A quarter-turn key lock on a robot's medicine door needs its cam, 24 a year. The cam also tells the controller that the door is truly locked. Measure from the lock's axis and from the end face of its plug.

- Plug: 7 mm square drive, M5 screw in the centre.
- Strike plate: its ramp starts 13 from the axis and is at full height from 20.5. The cam slides over it with its outer face level with the plug's end.
- Inductive sensor: its sensing end stands 39.5 from the axis, facing the lock, 20 wide, and covers the first 16 mm inward. It is sure to respond within 3.2 mm to mild steel, and over less to other metals.
- Pull on the locked door: 100 N.
- Indoor air, cleaning fluids.

The sensor looks along the cam toward the lock, so a flat cam would show it only a thin edge. I bend the tip inward into a flag, 16 wide and 20 deep, which covers the sensor's 16 mm of height, the first 6 of them with the curve of the bend. The flag's face is 38 from the axis, leaving a 1.5 mm gap of the assured 3.2.

That range holds for mild steel, so the cam is S235, laser-cut, tumbled and zinc plated against cleaning fluids. Stainless would shorten it.

Thickness is 3 mm. When someone pulls the door, the cam bears where the plate reaches full height, 20.5 from the axis. Through the square hole only 16 − 7.2 = 8.8 mm of width remains, and 100 × 20.5 / (8.8 × 3² / 6) = 155 MPa, below the steel's 235.

The lock end is rounded to the cam's own width, so no corner swings out as it turns.

The model, in CadQuery:

```python
"""Lock cam. Its tip is bent inward, and shows the sensor a flat face of mild steel."""

import cadquery as cq

CAM_L = 38
CAM_W = 16
CAM_T = 3
CAM_FLAG = 20
CAM_SQUARE = 7

cam = (
    cq.Workplane("XZ")
    .moveTo(0, 0)
    .lineTo(CAM_L - 2 * CAM_T, 0)
    .tangentArcPoint((CAM_L, -2 * CAM_T), relative=False)
    .lineTo(CAM_L, -CAM_FLAG)
    .lineTo(CAM_L - CAM_T, -CAM_FLAG)
    .lineTo(CAM_L - CAM_T, -2 * CAM_T)
    .tangentArcPoint((CAM_L - 2 * CAM_T, -CAM_T), relative=False)
    .lineTo(0, -CAM_T)
    .close()
    .extrude(CAM_W / 2, both=True)
)
cam = cam.union(cq.Workplane("XY").circle(CAM_W / 2).extrude(-CAM_T))
cam = cam.cut(cq.Workplane("XY").rect(CAM_SQUARE + 0.2, CAM_SQUARE + 0.2).extrude(-CAM_T))

result = cam
```
